A metal signal socket on a valve's switch cover needs its shell bonded electrically to the cover, which is anodised, and this tab makes the link; 300 are needed a year. Taking the socket's axis as datum, the socket has an M10 × 0.75 thread and a shoulder 12 mm across flats, and an M3 button screw enters the cover 26.5 mm to one side. Both stand in a recess 2.5 mm deep whose walls are 8.5 mm from the socket's axis on the far side and below it, 12 mm above it, and 5 mm beyond the screw.

A flat strip clamped under both fasteners does the job without a wire or a solder joint, provided the M3 thread is free of anodising. It is laser cut from 1 mm 304 sheet, which stays bright under the clamped faces and lies well inside the 2.5 mm recess. It needs no bending and is tumbled to take off the burr.

The large end has a 7.5 mm radius, enough to back the socket's shoulder and still 1 mm clear of the recess wall. The small end has a 3 mm radius around the screw. Straight sides run tangent to both, so there is no narrow neck. Holes of 10.3 mm and 3.4 mm leave play for the spacing of the two threads.

The part in OpenSCAD (millimetres):

```openscad
// Socket tab. Bonds the socket's shell to the cover.

$fn = 96;

SOCKET_THREAD = 10;
TAB_L = 26.5;
TAB_T = 1;
big = 7.5;
small = 3;
eps = 0.01;

module disc(d, z0, z1, at = [0, 0]) {
    translate([at[0], at[1], z0])
        cylinder(d = d, h = z1 - z0);
}

difference() {
    linear_extrude(TAB_T)
        hull() {
            circle(big);
            translate([TAB_L, 0])
                circle(small);
        }
    disc(SOCKET_THREAD + 0.3, -eps, TAB_T + eps);
    disc(3.4, -eps, TAB_T + eps, [TAB_L, 0]);
}
```
